1,600 a year of a small stub axle, please. Each holds one wheel on the side of a carriage that rolls inside a vacuum valve.

All distances are from the outer face of the carriage's arm. The arm is 5.8 mm thick and has a reamed hole of 3.97 mm. The wheel is phosphor bronze and occupies 0.5 to 9.0 mm. Its bore is 4.03 mm and bears only from 2.5 to 7.0 mm; on the arm's side it is opened to 6.5 mm for a depth of 2 mm. The housing's wall is at 12.5 mm.

The wheel must turn freely, keep off the arm and not come off. It presses on the axle with up to 322 N when the valve is shut, and rolls 76 mm a stroke, under little load except in the last 4 mm before the valve is shut, where the seal presses on it. Vacuum, no lubricant, bake at 200 °C.

The axle is a cantilever, so strength comes first. With 322 N acting 4.75 mm from the arm, a 4 mm shank sees 1,530 Nmm over 6.3 mm³, about 243 MPa. That would bend 304, so I turn it from aged 17-4PH, which stands about 1,000.

The shank is 4.0 mm in diameter and 5.5 mm long. It presses into the arm with 0.03 mm of interference and doesn't come through. A 6 mm collar, 2.4 mm high, stops it at the right depth. The collar enters the wheel's recess and keeps the wheel at least 0.4 mm off the arm.

The journal is 3.98 mm, which gives 0.05 mm of play. At 9.1 mm a groove, 0.7 wide and 3.2 in diameter, takes an E-clip 0.6 thick, so the wheel has up to 0.3 mm of end float, 0.1 of it from the clip's play in the groove. The axle ends at 11.1 mm, 1.4 short of the wall. The journal stays uncoated and runs dry: bronze on steel resists galling, and the wheel rolls only 4 mm of the stroke under load. In that distance a 14.5 mm wheel slides about 1.1 mm on the journal, at up to 322 N over 3.98 x 4.5 mm, or 18 MPa.

The model, in OpenSCAD:

```openscad
// Wheel axle.

$fn = 96;

RUN = 0.05;
SLIP = 0.1;
PIN_PLAY = 0.03;
DOWEL_D = 4;
PIVOT_HOLE = DOWEL_D + PIN_PLAY;
WHEEL_W = 8.5;
WHEEL_RECESS = [6.5, 2];
WHEEL_GAP = 0.5;
AXLE_PRESS = 5.5;
AXLE_COLLAR_D = 6;
AXLE_TIP = 2;
AXLE_COLLAR_T = WHEEL_GAP + WHEEL_RECESS[1] - SLIP;
AXLE_SEAT = WHEEL_GAP + WHEEL_W + SLIP;
AXLE_D = PIVOT_HOLE - RUN;
AXLE_CHAMFER = 0.3;
CLIP = [3.2, 7, 0.6];
CLIP_PLAY = 0.1;

// A turned piece, from diameters and heights.
module turned(points) {
    rotate_extrude()
        polygon([for (p = points) [p[0] / 2, p[1]]]);
}

module axle() {
    groove_end = AXLE_SEAT + CLIP[2] + CLIP_PLAY;
    end = AXLE_SEAT + AXLE_TIP;

    turned([
        // press fit
        [0, -AXLE_PRESS],
        [DOWEL_D - 2 * AXLE_CHAMFER, -AXLE_PRESS],
        [DOWEL_D, -AXLE_PRESS + AXLE_CHAMFER],
        [DOWEL_D, 0],
        // collar
        [AXLE_COLLAR_D, 0],
        [AXLE_COLLAR_D, AXLE_COLLAR_T],
        // wheel seat
        [AXLE_D, AXLE_COLLAR_T],
        [AXLE_D, AXLE_SEAT],
        // clip groove
        [CLIP[0], AXLE_SEAT],
        [CLIP[0], groove_end],
        // tip
        [AXLE_D, groove_end],
        [AXLE_D, end - AXLE_CHAMFER],
        [AXLE_D - 2 * AXLE_CHAMFER, end],
        [0, end]
    ]);
}

axle();
```
